This part holds the reducer and motor that drive a robot's elbow crank, on the side wall of an iron turntable. Levels are measured outward from that wall's outer face, on the common axis.

- Wall: bore 440.1 mm, 24 M12 threads on a 536 mm circle.
- Reducer: it comes from inside the wall. Its mounting face is at −8 mm, with 24 M12 threads on 390 mm, and its 360 mm case reaches out to 35 mm.
- The reducer's gears sweep 328 mm across, from 36 to 56 mm, and run in grease that must be renewable.
- Motor: face at 140 mm, pilot 250 mm, four M16 on 300 mm.
- Motor guard: its two feet, 5 mm thick, lie on this part at 20 mm, under two of the wall's screws, 163 mm to either side of the axis and 213 mm below it.
- Peak torque 13.5 kN m, together with 80 kN across the axis, 155 mm inward of the reducer's face.
- 200 a year.

The reducer arrives from inside and has the threads, so its screws must come from outside and pass right through the housing. That sets the shape: a thick ring, 430 mm across, with 24 long holes whose heads sit in pockets. A 570 mm flange round its foot takes the wall's screws, and a square pad on top takes the motor.

With each M12 at 45 kN and a friction of 0.12, the reducer's ring holds 24 × 45 × 0.12 × 0.195 = 25 kN m, against 13.5. An 8 mm spigot in the wall's bore centres the housing and backs up the screws' friction against the cross load.

The room inside follows the gears and narrows to 226 mm under the motor, which leaves metal for the M16 threads. Two G1/4 ports let grease in and out.

Thick and thin sections with a closed room suit sand casting at this number. A356 is heat-treated for the threads, then milled from both sides and fine-bored in its close seats, which end on shoulders.

The model, in build123d:

```python
"""Gear housing. Z runs outward along the common axis, with the wall's outer face at Z = 270; Y points down."""

import functools
import math
from collections import namedtuple
from build123d import *

NEAR_CHEEK = (240, 270)
ELBOW_GEAR_X = 262
Reducer = namedtuple("Reducer", "flange_d flange_t case_d case_z circle screws screw carrier_d carrier_z pilot_d pilot_h out_circle out_screws out_screw module sun planet pins teeth_z motor_z")
MAIN_GEAR = Reducer(420, 30, 360, (-80, 43), 390, 24, 12, 290, -90, 120, 6, 220, 12, 16, 2, 18, 72, 50, (44, 64), 148)
Motor = namedtuple("Motor", "side corner flange_t pilot_d circle screw screw_l shaft_d shaft_l key_w key_h shaft_screw stator_z brake_z end_z cap_h")
MAIN_MOTOR = Motor(260, 70, 20, 250, 300, 16, 45, 32, 58, 10, 8, 8, 240, 310, 350, 30)
STOCK = 4  # on machined faces of castings
TOOLING_D, TOOLING_HEAD_D = 8, (11.5, 18)  # holes by which castings are screwed to their fixtures for milling; those into closed rooms are plugged
DRAFT = 1.5
LEAD_IN = 0.8
FIT = 0.04  # the play of a locating fit
WAYS = {"+X": (1, 0, 0), "-X": (-1, 0, 0), "+Y": (0, 1, 0), "-Y": (0, -1, 0), "+Z": (0, 0, 1), "-Z": (0, 0, -1)}
G14, G38, G12 = 13.16, 16.66, 20.96  # pipe threads G1/4, G3/8 and G1/2
PITCH = {3: 0.5, 4: 0.7, 5: 0.8, 6: 1, 8: 1.25, 10: 1.5, 12: 1.75, 16: 2, 20: 2.5, 24: 3, G14: 1.337, G38: 1.337, G12: 1.814}
TAP_DRILL = {3: 2.5, 4: 3.3, 5: 4.2, 6: 5, 8: 6.8, 10: 8.5, 12: 10.2, 16: 14, 20: 17.5, 24: 21, G14: 11.8, G12: 19}
CLEAR = {3: 3.4, 4: 4.5, 5: 5.5, 6: 6.6, 8: 9, 10: 11, 12: 13.5, 16: 17.5, 24: 25}
CENTRE = [(0, 0)]
Cut = namedtuple("Cut", "kind spots d depth extra")


def polar(r, angle):
    return r * math.cos(math.radians(angle)), r * math.sin(math.radians(angle))


def circle_of(d, count, start=0.0, about=(0, 0)):
    return [(about[0] + u, about[1] + v) for u, v in (polar(d / 2, start + 360 * k / count) for k in range(count))]


def on(way, level, points=CENTRE):
    """Spots on the face at this level that looks this way; points are the other two coordinates, in the order x, y, z."""
    k = "XYZ".index(way[1])
    return [(Vector(*p[:k], level, *p[k:]), Vector(WAYS[way])) for p in points]


def around(r, z, angles):
    """Spots on a cylinder about Z."""
    return [(Vector(*polar(r, a), z), Vector(*polar(1, a), 0)) for a in angles]


def faced(spots, d, hole=0, height=STOCK + 1):
    """A round machined face; hole: what is open in its middle."""
    return Cut("face", spots, d, height, hole)


def seat(spots, d, depth, hole=0):
    """A finished bore with a lead-in; hole: what is open before it is cut."""
    return Cut("seat", spots, d, depth, hole)


def spigot(spots, d, depth, outside):
    """A finished pilot, and the shoulder round it as far as outside."""
    return Cut("spigot", spots, d, depth, outside)


def pocket(spots, d, depth, hole=0):
    return Cut("pocket", spots, d, depth, hole)


def drilled(spots, d, depth):
    return Cut("drill", spots, d, depth, 0)


def sunk_tooling(spots, depth, head_d, head_depth):
    """Tooling holes in a face that is milled: a larger drill sinks the screws' heads below the cut."""
    return [drilled(spots, TOOLING_D, depth), Cut("drill", spots, head_d, head_depth, 0.3 * head_d)]


def tapped(spots, d, depth):
    return Cut("tap", spots, d, depth, depth + 3 * PITCH[d])


def half_section(profile):
    return Face(Wire.make_polygon([(r, 0, z) for r, z in profile]))


def turned(profile, at=(0, 0)):
    return Pos(*at) * Solid.revolve(half_section(profile), 360, Axis.Z)


def boss(d, root, tip, at=(0, 0), edge=0):
    """A cast boss along Z with draft, d across at its tip."""
    r, way = d / 2, math.copysign(1, tip - root)
    shape = turned([(0, root), (r + abs(tip - root) * math.tan(math.radians(DRAFT)), root), (r, tip), (0, tip)], at)
    return shape.fillet(edge, [shape.edges().filter_by(GeomType.CIRCLE).sort_by(Axis((0, 0, 0), (0, 0, way)))[-1]]) if edge else shape


def wrap(circles, z=0.0, inset=0.0):
    """The outline that runs anticlockwise round circles (x, y, r); a negative r is a hollow."""
    rings = [(Vector(x, y, z), r - inset) for x, y, r in circles]
    normals = []
    for (a, ra), (b, rb) in zip(rings, rings[1:] + rings[:1]):
        normals.append(math.degrees(math.atan2((b - a).Y, (b - a).X) - math.acos((ra - rb) / (b - a).length)))
    edges = []
    for k, (c, r) in enumerate(rings):
        sweep = (normals[k] - normals[k - 1]) % 360 - 360 * (r < 0)
        arc = [c + Vector(*polar(r, normals[k - 1] + sweep * t)) for t in (0, 0.5, 1)]
        ahead, r_ahead = rings[(k + 1) % len(rings)]
        edges += [Edge.make_three_point_arc(*arc), Edge.make_line(arc[2], ahead + Vector(*polar(r_ahead, normals[k])))]
    return Wire(edges)


def slab(circles, root, tip, edge=0, draft=DRAFT, at=Plane.XY):
    """A cast outline drawn from root to tip with draft, its far edge rounded."""
    shape = Solid.make_loft([wrap(circles, root), wrap(circles, tip, abs(tip - root) * math.tan(math.radians(draft)))], ruled=True)
    return at * (shape.fillet(edge, [e for e in shape.edges() if abs(e.center().Z - tip) < 0.01]) if edge else shape)


def oblong(x0, x1, y0, y1, r):
    return [(x0 + r, y0 + r, r), (x1 - r, y0 + r, r), (x1 - r, y1 - r, r), (x0 + r, y1 - r, r)]


def cutters(cut):
    """What one machined feature takes away, at each of its spots."""
    r, z = cut.d / 2, -cut.depth
    core = TAP_DRILL.get(cut.d, 0) / 2
    profile = {
        "face": [(r, 0), (r, -z), (0, -z)],
        "seat": [(r + LEAD_IN, 0), (r, -LEAD_IN), (r, z), (0, z)],
        "tap": [(r, 0), (r, z), (core, z), (core, -cut.extra), (0, -cut.extra)],
        "sink": [(r, 0), (0, z)],
        "drill": [(r, 0), (r, z), (0, z - cut.extra)],
    }.get(cut.kind, [(r, 0), (r, z), (0, z)])
    tool = turned([(r - LEAD_IN, 0), (cut.extra / 2, 0), (cut.extra / 2, z), (r, z), (r, -LEAD_IN)] if cut.kind == "spigot" else [(0, 0), *profile])
    return [Plane(origin=point, z_dir=way) * tool for point, way in cut.spots]


def machine(cuts):
    if cuts:
        add([tool for cut in cuts for tool in cutters(cut)], mode=Mode.SUBTRACT)


CHEEK_BORE_D = 440
HOUSING_CIRCLE, HOUSING_SCREWS = 536, 24
HOUSING_R, HOUSING_STEP_R, HOUSING_FLANGE_X, HOUSING_STEP_X = 285, 215, 290, 350
ELBOW_MOTOR_X = ELBOW_GEAR_X + MAIN_GEAR.motor_z
HOUSING_PLUGS = (135, 225)  # grease ports
GUARD_SCREWS = [polar(HOUSING_CIRCLE / 2, a) for a in (-52.5, -127.5)]
HOUSING_RING, HOUSING_SEAT_X, CASE_SEAT_X = circle_of(HOUSING_CIRCLE, HOUSING_SCREWS, 7.5), HOUSING_FLANGE_X - 2, HOUSING_STEP_X - 15
HOUSING_SEATS = [p for p in HOUSING_RING if all(math.dist(p, (-y, -z)) > 1 for y, z in GUARD_SCREWS)]
CASE_RING = circle_of(MAIN_GEAR.circle, MAIN_GEAR.screws, 7.5)
MAIN_MOTOR_RING = circle_of(MAIN_MOTOR.circle, 4, 45)
HOUSING_TOOLING = circle_of(HOUSING_CIRCLE, 6)
HOUSING_CUTS = [
    *sunk_tooling(on("-Z", NEAR_CHEEK[1] - STOCK, HOUSING_TOOLING), 26, TOOLING_HEAD_D[1], 10),
    faced(on("-Z", ELBOW_GEAR_X), CHEEK_BORE_D + 16, hole=340),
    spigot(on("-Z", ELBOW_GEAR_X), CHEEK_BORE_D - FIT, NEAR_CHEEK[1] - ELBOW_GEAR_X, 2 * HOUSING_R + 8),
    seat(on("-Z", ELBOW_GEAR_X), MAIN_GEAR.case_d, 46, hole=346),
    faced(on("+Z", ELBOW_MOTOR_X), 370, hole=200),
    seat(on("+Z", ELBOW_MOTOR_X), MAIN_MOTOR.pilot_d, 5, hole=226),
    tapped(on("+Z", ELBOW_MOTOR_X, MAIN_MOTOR_RING), 16, 32),
    tapped(around(HOUSING_STEP_R + 1, 326, HOUSING_PLUGS), G14, 14),
    drilled(around(HOUSING_STEP_R + 1, 326, HOUSING_PLUGS), 7, 52),
    pocket(on("+Z", HOUSING_STEP_X + 1, CASE_RING), 25, HOUSING_STEP_X + 1 - CASE_SEAT_X),
    drilled(on("+Z", CASE_SEAT_X, CASE_RING), CLEAR[12], 75),
    faced(on("+Z", HOUSING_SEAT_X, HOUSING_SEATS), 25, height=2.5),
    drilled(on("+Z", HOUSING_FLANGE_X, HOUSING_RING), CLEAR[12], 25),
]


@functools.cache
def housing_casting():
    with BuildPart() as casting:
        add(boss(2 * HOUSING_R, NEAR_CHEEK[1] - STOCK, HOUSING_FLANGE_X, edge=4))
        add(boss(2 * HOUSING_STEP_R, HOUSING_FLANGE_X - 5, HOUSING_STEP_X, edge=7))
        add(slab(oblong(-138, 138, -138, 138, 34), HOUSING_STEP_X - 5, ELBOW_MOTOR_X + STOCK))
        fillet([e for e in casting.edges() if abs(e.center().Z - HOUSING_FLANGE_X) < 0.01 and e.radius < HOUSING_STEP_R + 10], 16)
        add(boss(CHEEK_BORE_D + 2 * STOCK, NEAR_CHEEK[1], ELBOW_GEAR_X - STOCK))
    return casting.part


def housing_core():
    return turned([(0, 230), (175, 230), (173, 322), (163, 332), (124, 336), (113, 348), (113, 440), (0, 440)])


with BuildPart() as housing:
    add(housing_casting())
    add(housing_core(), mode=Mode.SUBTRACT)
    machine(HOUSING_CUTS)

result = housing.part
```
